Spring contact between an RJ45 plug's blade and a circuit board. Datum: the jack's face, at its mid-height, and the contact's own lane at the plug; x across, y rearward, z up, mm.

- Plug: the blade's edge, at z 1.7 to 1.95, lifts the contact from below as the plug slides in from the front. 1 to 1.5 N wanted, 750 matings, 1.5 A.
- Comb: slot 0.6 wide, floor at z 0.07, y 8.8 to 11.2; the free end rests there.
- Carrier: press-in hole 0.47 wide and 0.40 high, y 10.6 to 11.8, centred at x 1.02, z 4.3, entered from the front. Ceiling at z 6.4.
- Board: 0.7 hole on the same axis, y 12.8 to 13.8, soldered behind.
- Neighbours at 1.02 pitch. The one at x 1.02 crosses above this contact between y 4.2 and 6.2, its middle at z 5.8 to 6.1.

We need 2,000,000 a year.

The lane at the plug and the hole in the board are 1.02 mm apart, so the contact has to change lanes as well as spring. I stamp and form it from phosphor bronze 0.35 thick, gold plated for the matings.

From the tail the base rises forward to a corner at y 2.7, turns down and slopes back at 26 degrees as a 7.8 mm blade. The whole bent length works as the spring. I estimate 1.0 to 1.45 N, to be tested.

The lane change lies between y 4.2 and 6.2. There the base's middle is at z 5.0 to 5.3, which leaves about 0.4 mm to the contact crossing above.

The spring part is 0.65 wide, 0.37 from an equal neighbour. The blade narrows to 0.45 for the comb. The shank is 0.55 wide and bites 0.04 into each side of its hole, and a shoulder stops it. The tail, 0.4 x 0.35, passes the 0.7 hole freely.

The model, in OpenSCAD:

```openscad
// Low right contact.

$fn = 96;

NOSE_H = 16;
// RJ45 contacts, IEC 60603-7
PITCH = 1.02;
CONTACT_W = 0.45;
CONTACT_T = 0.35;
CONTACT_R = 0.7;
// mated, they slope 15 to 19 degrees and press with 1 to 1.5 N
CONTACT_Y = 2.7;
CONTACT_KNEE = 3.65;
CONTACT_ANGLE = 26;
CONTACT_L = 7.8;
BLADE_L = 6.1;
SPRING_W = 0.65;
SHANK_W = 0.55;
TAIL_W = 0.4;
TAIL_L = 0.6;
TAPER_L = 0.3;
LOW = [4.3, 5.6];
JOG_Y = 4.2;
JOG_L = 2;
KINK_Y = 10.1;
CARRIER_END = 11.8;
ANCHOR_Y = 10.6;
BOARD_T = 1.0;
BOARD_Y = 12.8;
BLOCK_Y = BOARD_Y + BOARD_T;
TIP_Y = CONTACT_Y + CONTACT_L * cos(CONTACT_ANGLE);
TIP_DROP = CONTACT_L * sin(CONTACT_ANGLE);
eps = 0.01;

level = LOW;
jog = 1;

neck = TIP_Y - BLADE_L * cos(CONTACT_ANGLE);
blade = [[0, CONTACT_W, BOARD_Y], [0, CONTACT_W, neck], [0, SPRING_W, neck - TAPER_L]];

// The direction from a to b.
function heading(a, b) = atan2(b[1] - a[1], b[0] - a[0]);

// The point this far to the left of a heading.
function beside(point, heading, offset) = point + offset * [-sin(heading), cos(heading)];

// The arc that rounds corner b between a and c, as [point, heading].
function bend(a, b, c, radius) =
    let (
        before = heading(a, b),
        angle = (heading(b, c) - before + 540) % 360 - 180,
        r = sign(angle) * radius,
        cut = radius * tan(abs(angle) / 2),
        center = beside(b - cut * [cos(before), sin(before)], before, r),
        steps = ceil(abs(angle) * $fn / 360)
    )
    [for (i = [0:steps]) let (h = before + angle * i / steps) [beside(center, h, -r), h]];

// The side view of a strip: its middle runs through these corners, rounded to radius.
module bent_strip(corners, radius, thickness) {
    last = len(corners) - 1;
    middle = [
        [corners[0], heading(corners[0], corners[1])],
        for (i = [1:last - 1]) each bend(corners[i - 1], corners[i], corners[i + 1], radius),
        [corners[last], heading(corners[last - 1], corners[last])]
    ];
    polygon([
        for (m = middle) beside(m[0], m[1], thickness / 2),
        for (i = [len(middle) - 1:-1:0]) beside(middle[i][0], middle[i][1], -thickness / 2)
    ]);
}

// A contact from its tail: the base rises to the front, turns down, and slopes back as the blade.
function contact_corners(level) = [
    [BLOCK_Y + TAIL_L, level[0]],
    [KINK_Y, level[0]],
    [CONTACT_Y, level[1]],
    [CONTACT_Y, CONTACT_KNEE],
    [TIP_Y, CONTACT_KNEE - TIP_DROP]
];

// The base seen from above, as [middle, width, y]: tail, shank that is pressed into the carrier, shoulder, crossover.
function contact_base(jog) =
    let (x = jog * PITCH)
    [
        [x, TAIL_W, BLOCK_Y + TAIL_L],
        [x, TAIL_W, CARRIER_END],
        [x, SHANK_W, CARRIER_END - TAPER_L],
        [x, SHANK_W, ANCHOR_Y],
        [x, SPRING_W, ANCHOR_Y],
        [x, SPRING_W, JOG_Y + JOG_L],
        [0, SPRING_W, JOG_Y]
    ];

// The outline of a strip through rows of [middle, width, y].
module ribbon(rows) {
    polygon([
        for (row = rows) [row[0] - row[1] / 2, row[2]],
        for (i = [len(rows) - 1:-1:0]) [rows[i][0] + rows[i][1] / 2, rows[i][2]]
    ]);
}

// the base above the knee, the blade below it
module plan() {
    knee = CONTACT_KNEE + CONTACT_T;
    translate([0, 0, knee])
        linear_extrude(NOSE_H)
            ribbon([each contact_base(jog), [0, SPRING_W, 0]]);
    translate([0, 0, knee - NOSE_H])
        linear_extrude(NOSE_H + eps)
            ribbon([each blade, [0, SPRING_W, 0]]);
}

module contact() {
    intersection() {
        rotate([90, 0, 90])
            linear_extrude(4 * PITCH, center = true)
                bent_strip(contact_corners(level), CONTACT_R + CONTACT_T / 2, CONTACT_T);
        plan();
    }
}

contact();
```
